A packing bench has a frame with four square legs and long rails at front and rear. This part runs from front to rear: four join the legs in pairs, and three lie under the table top.

- Fits between two parallel faces 500 mm apart, each on a member 30 mm wide with an 8 mm T-slot down its middle.
- In the five upper positions its top face is level with those members and carries a flat panel.
- In the two upper end positions, panel screws (M6 or M5) come down on its centre line at 150 and 350 mm from the front end.
- Brackets meet it at both ends, on its underside, its top or its side, depending on position.
- Carries 200 N at mid-length.
- Dry indoor use. 70 a year.

Seven positions with different fixings suggest one bar that accepts a nut on any side. The rail is 30 × 30 mm slotted profile in 6063-T6, sawn square to 500 mm. It has an 8.2 mm slot opening on all four faces, so bracket and panel screws find a nut anywhere along it and no position needs its own drilling.

At mid-length the moment is 200 × 500 / 4 = 25 N m. Counting only the 2 mm skins beside the slots at top and bottom, the section modulus is about 1,140 mm³, which gives 22 MPa and under 0.5 mm of sag. The section is therefore chosen for its match with the legs, not for strength. The saw cut matters most: length and squareness of the ends set the frame square.

CAD program (CadQuery, mm):

```python
"""Side rail, built standing on its front end: z = 0 is the front end, and z runs to the rear."""

import cadquery as cq

BIG = 30  # the profile series
SLOT = (8.2, 2, 16.5, 5.6, 9.3, 6.8, 2)
CORNER_HOLE, CORNER_HOLE_AT = 4.4, 11.6  # the four small voids of the 30 series
BENCH_D = 560
SIDE_L = BENCH_D - 2 * BIG


def profile_corners(size):
    """The section of a slotted profile as (x, y)."""
    half = size / 2
    flank = [
        (opening / 2, half),
        (opening / 2, half - lip),
        (under / 2, half - lip),
        (under / 2, half - wall),
        (under / 2 - depth + wall, half - depth),
    ]
    side = [(half, half), *flank, *[(-x, y) for x, y in flank[::-1]]]
    return [(x * c - y * s, x * s + y * c) for c, s in ((1, 0), (0, 1), (-1, 0), (0, -1)) for x, y in side]


opening, lip, under, wall, depth, bore, radius = SLOT
size = BIG
length = SIDE_L

bar = cq.Workplane("XY").polyline(profile_corners(size)).close().extrude(length)
bar = bar.edges("|Z").filter(
    lambda e: min(abs(e.Center().x), abs(e.Center().y)) > size / 2 - 0.01
).fillet(radius)

# Its round voids
voids = (
    cq.Workplane("XY")
    .circle(bore / 2)
    .rect(2 * CORNER_HOLE_AT, 2 * CORNER_HOLE_AT, forConstruction=True)
    .vertices()
    .circle(CORNER_HOLE / 2)
    .extrude(length)
)

result = bar.cut(voids)
```
